This housing of a three-jaw air gripper, 3,000 a year, holds 6 bar amid oil mist. From its foot up, a 26 mm spigot enters 1.5 mm, a 4 mm thick cap sits at 3 mm on a 26 x 1.2 circlip, a 25 mm piston works between 8 and 19 mm, then come an 8 x 11 x 2 rod seal, a 12 x 4 bush and a wedge whose three 5.7 mm arms reach 10.2 mm out and down to 26.5 mm. Three steel jaws slide radially at 120 degrees, with soles at 28 mm, flanges 11.8 x 4.96 and heads 5.97 wide, under a 23.2 x 1.5 mm cover, top at 37 mm, on three M2 screws 8.6 mm out; M4 screws from either side and a 3 mm dowel share a 34 mm circle; two M5 fittings and two 4 mm switches beside the piston must fit.

Steel jaws have to slide in the same piece that holds air, so I choose 6061-T6, hard anodised all over but for the bush's seat, which is masked to stay 12 H7. The switches need undercut grooves along the piston's travel. At 3,000 a year I have them extruded into a 42 mm round bar, then saw, turn and mill the rest. They leave 1.75 mm of wall to the 25 mm cylinder, but only 0.65 mm behind the circlip's groove, which holds no air.

The T-slots are cut 5 mm high with a 6.015 mm neck, which leaves 0.02 mm of play after anodising. The neck continues 0.5 mm below the slot as a relief, through which the wedge's room breathes.

Through holes lie between the jaws under notches 8 mm wide and 10 mm deep, which take M4 socket heads. M4 threads in the foot lie below the jaws.

One bore serves as spigot pilot and cap seat. Above it, the 25 mm cylinder starts with a stretch of 25.5 mm beside the lower air hole, so the piston's seal passes the hole's edge unsqueezed. The upper port reaches the cylinder's ceiling through a 2 mm riser.

CAD program (CadQuery, mm):

```python
"""Body."""

from math import radians, sqrt, tan
import cadquery as cq

JAW_ANGLES = (-90, 30, 150)
PISTON_STROKE = 4
LEAD_IN = 0.3
EDGE_BREAK = 0.2
DRILL_POINT = 140
PITCH = {2: 0.4, 3: 0.5, 4: 0.7, 5: 0.8}
COAT = 0.025  # what hard anodising takes from a bore or a slot
GUIDE_PLAY = 0.02 + COAT  # each jaw is ground to suit its anodised guide
BODY_D, BODY_H = 42, 37
BODY_R = BODY_D / 2
BEVEL_W, BEVEL_ANGLE = 2.5, 30
BEVEL_H = BEVEL_W * tan(radians(BEVEL_ANGLE))
GUIDE_Z, GUIDE_W, GUIDE_H = 28, 12.2, 5
JAW_W = 5.97  # 6 h9, which locates the finger sideways
GUIDE_NECK = JAW_W + GUIDE_PLAY
GUIDE_START = 7.5  # centre of the T-slot's round inner end
RELIEF_DEPTH = 0.5
BOLT_ANGLES = tuple(a + 60 for a in JAW_ANGLES)
BOLT_R, BOLT_HOLE = 17, 4.5  # three M4 socket screws on PCD 34
NOTCH_W, NOTCH_DEPTH = 8, 10
NOTCH_Z = BODY_H - NOTCH_DEPTH
BOLT_CHAMFER = 0.4
MOUNT_M, MOUNT_THREAD, MOUNT_DRILL = 4, 6, 8  # M4 on PCD 34 in the foot
DOWEL_D, DOWEL_DEPTH, DOWEL_ANGLE = 3.04, 3, 120  # anodised it is 3.015, which is 3 H9, for an ISO 2338 m6 pin
DOWEL_DRILL, DOWEL_DRILL_DEPTH = 2.9, 3.6
SWITCH_SPREAD = 27
SWITCH_ANGLES = (BOLT_ANGLES[2] - SWITCH_SPREAD, BOLT_ANGLES[2] + SWITCH_SPREAD)
SWITCH_R, SWITCH_D, SWITCH_NECK = 16.5, 4.5, 3.6
MOUTH_R, MOUTH_W, GROOVE_FILLET = 19.5, 5.6, 0.4
PILOT_D, PILOT_DEPTH = 26, 1.8  # 26 H9, for the spigot of the robot's adapter
SEAT_D = PILOT_D + 2 * COAT  # pilot and cap seat are one bore; anodised it is 26.025, the middle of H9
RING_T, RING_GROOVE_D, RING_GROOVE_W = 1.2, 27.2, 1.3  # DIN 472 for a bore of 26, whose edge margin is the pilot
CAP_Z, RING_TOP = PILOT_DEPTH + RING_T, PILOT_DEPTH + RING_GROOVE_W
CAP_T = 4
CAP_BOSS_H = 1
SEAT_Z = RING_TOP + CAP_T
BORE, ROD_BORE = 25, 8
ENTRY_D, ENTRY_Z, ENTRY_TAPER = 25.5, 8.4, 0.7  # lets the piston seal pass the lower orifice unsqueezed
SEAT_CONE = (SEAT_D - ENTRY_D) / 2  # stops the cap
PISTON_Z = CAP_Z + CAP_T + CAP_BOSS_H
PISTON_H = 7
CEILING_Z = PISTON_Z + PISTON_H + PISTON_STROKE
ROD_SEAL = (ROD_BORE, 11, 2)
SEAL_FLOAT = 0.2
ROD_GROOVE_D, ROD_GROOVE_W = ROD_SEAL[1], ROD_SEAL[2] + SEAL_FLOAT
LAND_D, LAND_T = 8.3, 0.8
BUSH_D, BUSH_L = 12, 4  # in a seat of 12 H7, masked from the anodising
TAPER_W, TAPER_L = 0.1, 0.3  # lead-in of the bush and of the seal's groove
ROD_SEAL_Z = CEILING_Z + LAND_T
BUSH_Z = ROD_SEAL_Z + ROD_GROOVE_W
CHAMBER_Z, CHAMBER_D = BUSH_Z + BUSH_L, 13  # the middle of the wedge's room
PORT_SPREAD = 20
CLOSE_PORT, OPEN_PORT = (BOLT_ANGLES[0] - PORT_SPREAD, 22), (BOLT_ANGLES[0] + PORT_SPREAD, 8)
SPOT_D, SPOT_R = 10, 20
PORT_M = 5
PORT_THREAD, PORT_DRILL = 5, 6.2
ORIFICE_D, RISER_D, RISER_R = 1.5, 2, 10.5  # the drillings behind the ports
ORIFICE_DEPTH = {CLOSE_PORT: SPOT_R - RISER_R, OPEN_PORT: SPOT_R - BORE / 2 + 1}
ORIFICE_DROP = {CLOSE_PORT: 0, OPEN_PORT: 0.5}  # the lower one opens between cap and piston
RISER_DEPTH = CLOSE_PORT[1] - CEILING_Z + 1
RECESS_D = 23.5
COVER_T = 1.5
SCREW_R = 8.6
SCREW_M = 2
SCREW_THREAD, SCREW_DRILL = 4.2, 5
COVER_Z = BODY_H - COVER_T
ARM_TIP = 10.2
POCKET_R = ARM_TIP - 1  # centre of the round end of an arm's pocket
REACH = 30  # length of a cut that runs out into the air


def cut_around(part, tool, angles):
    """Cut a tool, drawn along +x, at each angle about z."""
    for angle in angles:
        part = part.cut(tool.rotate((0, 0, 0), (0, 0, 1), angle))
    return part


def from_below(tool, r, z=0):
    """Turn a hole's room to go upward from (r, 0, z)."""
    return tool.rotate((0, 0, 0), (1, 0, 0), 180).translate((r, 0, z))


def from_side(tool, z):
    """Turn a hole's room to go inward from a port's spot face."""
    return tool.rotate((0, 0, 0), (0, 1, 0), 90).translate((SPOT_R, 0, z))


def point_length(d):
    return d / 2 / tan(radians(DRILL_POINT / 2))


def turned(*corners):
    """The solid that a half section (radius, z) sweeps about z."""
    return cq.Workplane("XZ").polyline(corners).close().revolve(360, (0, 0, 0), (0, 1, 0))


def drilled(d, depth):
    """The room of a blind hole, from z = 0 downward."""
    return turned((0, 0), (d / 2, 0), (d / 2, -depth), (0, -depth - point_length(d)))


def stepped(d, depth, core, core_depth, flat=False):
    """The room of a chamfered blind hole whose pilot drilling goes deeper."""
    return turned((0, 0), (d / 2 + LEAD_IN, 0), (d / 2, -LEAD_IN), (d / 2, -depth), (core / 2, -depth),
                  (core / 2, -core_depth), (0, -core_depth - (0 if flat else point_length(core))))


def tapped(m, thread, drill, flat=False):
    return stepped(m, thread, m - PITCH[m], drill, flat)


def bar():
    """The extruded bar: round, with two switch grooves."""
    neck = cq.Workplane().box(REACH, SWITCH_NECK, BODY_H, centered=(False, True, False))
    mouth = cq.Workplane().box(REACH, MOUTH_W, BODY_H, centered=(False, True, False))
    groove = (
        cq.Workplane(origin=(SWITCH_R, 0, 0))
        .circle(SWITCH_D / 2)
        .extrude(BODY_H)
        .union(neck.translate((SWITCH_R, 0, 0)))
        .union(mouth.translate((MOUTH_R, 0, 0)))
    )
    blank = cq.Workplane().circle(BODY_R).extrude(BODY_H)
    return (
        cut_around(blank, groove, SWITCH_ANGLES)
        .edges("|Z")
        .filter(lambda e: e.Center().x < 0)
        .fillet(GROOVE_FILLET)
    )


body = bar()
# Top bevel and foot chamfer
body = body.cut(turned((BODY_R - BEVEL_W, BODY_H), (BODY_R + BEVEL_W, BODY_H), (BODY_R + BEVEL_W, BODY_H - 2 * BEVEL_H)))
body = body.cut(turned((BODY_R - LEAD_IN, 0), (BODY_R + LEAD_IN, 0), (BODY_R + LEAD_IN, 2 * LEAD_IN)))
# The cover's recess; below it the wedge chamber, bush seat, seal groove, cylinder and cap seat
body = body.cut(
    turned((0, 0), (SEAT_D / 2 + LEAD_IN, 0), (SEAT_D / 2, 2 * LEAD_IN), (SEAT_D / 2, RING_TOP),
           (SEAT_D / 2 + LEAD_IN, RING_TOP), (SEAT_D / 2, RING_TOP + 2 * LEAD_IN), (SEAT_D / 2, SEAT_Z - SEAT_CONE),
           (ENTRY_D / 2, SEAT_Z), (ENTRY_D / 2, ENTRY_Z), (BORE / 2, ENTRY_Z + ENTRY_TAPER), (BORE / 2, CEILING_Z),
           (LAND_D / 2, CEILING_Z), (LAND_D / 2, ROD_SEAL_Z), (ROD_GROOVE_D / 2, ROD_SEAL_Z),
           (ROD_GROOVE_D / 2, BUSH_Z - TAPER_L), (ROD_GROOVE_D / 2 + TAPER_W, BUSH_Z), (BUSH_D / 2, BUSH_Z),
           (BUSH_D / 2, CHAMBER_Z - LEAD_IN), (BUSH_D / 2 + EDGE_BREAK, CHAMBER_Z), (CHAMBER_D / 2, CHAMBER_Z),
           (CHAMBER_D / 2, COVER_Z - LEAD_IN), (CHAMBER_D / 2 + LEAD_IN, COVER_Z), (RECESS_D / 2, COVER_Z),
           (RECESS_D / 2, BODY_H - EDGE_BREAK), (RECESS_D / 2 + EDGE_BREAK, BODY_H), (0, BODY_H))
)
# Pockets for the wedge's arms
pocket = (
    cq.Workplane(origin=(POCKET_R / 2, 0, CHAMBER_Z))
    .slot2D(POCKET_R + GUIDE_NECK, GUIDE_NECK)
    .extrude(GUIDE_Z - CHAMBER_Z)
)
body = cut_around(body, pocket, JAW_ANGLES)
# Groove of the retaining ring
body = body.cut(cq.Workplane(origin=(0, 0, PILOT_DEPTH)).circle(RING_GROOVE_D / 2).extrude(RING_GROOVE_W))
# Jaw guides: the neck goes on below the T-slot as a relief
guide_neck = (
    cq.Workplane(origin=(0, 0, GUIDE_Z - RELIEF_DEPTH))
    .box(REACH, GUIDE_NECK, REACH, centered=(False, True, False))
)
body = cut_around(body, guide_neck, JAW_ANGLES)
t_slot = (
    cq.Workplane(origin=(GUIDE_START + REACH / 2, 0, GUIDE_Z))
    .slot2D(REACH + GUIDE_W, GUIDE_W)
    .extrude(GUIDE_H)
)
body = cut_around(body, t_slot, JAW_ANGLES)
# Chamfers under the lips clear the roots of the jaws' flanges
side = sqrt(2) * (GUIDE_NECK / 2 + LEAD_IN)
lip_chamfer = (
    cq.Workplane()
    .box(REACH, side, side)
    .rotate((0, 0, 0), (1, 0, 0), 45)
    .translate((REACH / 2, 0, GUIDE_Z + GUIDE_H))
)
body = cut_around(body, lip_chamfer, JAW_ANGLES)
# Bolt notches and through holes
notch = (
    cq.Workplane(origin=(BOLT_R + REACH / 2, 0, NOTCH_Z))
    .slot2D(REACH + NOTCH_W, NOTCH_W)
    .extrude(REACH)
)
body = cut_around(body, notch, BOLT_ANGLES)
body = (
    body.copyWorkplane(cq.Workplane(origin=(0, 0, NOTCH_Z)))
    .polarArray(BOLT_R, BOLT_ANGLES[0], 360, len(BOLT_ANGLES))
    .cskHole(BOLT_HOLE, BOLT_HOLE + 2 * BOLT_CHAMFER, 90)
)
# Threads of the cover screws
screw_drilling = drilled(SCREW_M - PITCH[SCREW_M], SCREW_DRILL).translate((SCREW_R, 0, COVER_Z))
body = cut_around(body, screw_drilling, BOLT_ANGLES)
body = (
    body.copyWorkplane(cq.Workplane(origin=(0, 0, COVER_Z)))
    .polarArray(SCREW_R, BOLT_ANGLES[0], 360, len(BOLT_ANGLES))
    .hole(SCREW_M, SCREW_THREAD)
)
# Mounting threads and dowel hole in the foot
body = cut_around(body, from_below(tapped(MOUNT_M, MOUNT_THREAD, MOUNT_DRILL), BOLT_R), JAW_ANGLES)
dowel_hole = stepped(DOWEL_D, DOWEL_DEPTH, DOWEL_DRILL, DOWEL_DRILL_DEPTH)
body = cut_around(body, from_below(dowel_hole, BOLT_R), [DOWEL_ANGLE])
# Air ports
for port in (CLOSE_PORT, OPEN_PORT):
    angle, z = port
    spot = cq.Workplane("YZ", origin=(SPOT_R, 0, z)).circle(SPOT_D / 2).extrude(REACH)
    thread = from_side(tapped(PORT_M, PORT_THREAD, PORT_DRILL, flat=True), z)
    orifice = from_side(drilled(ORIFICE_D, ORIFICE_DEPTH[port]), z - ORIFICE_DROP[port])
    for tool in (spot, thread, orifice):
        body = cut_around(body, tool, [angle])
# Riser from the cylinder's ceiling to the closing port
body = cut_around(body, from_below(drilled(RISER_D, RISER_DEPTH), RISER_R, CEILING_Z), [CLOSE_PORT[0]])

result = body
```
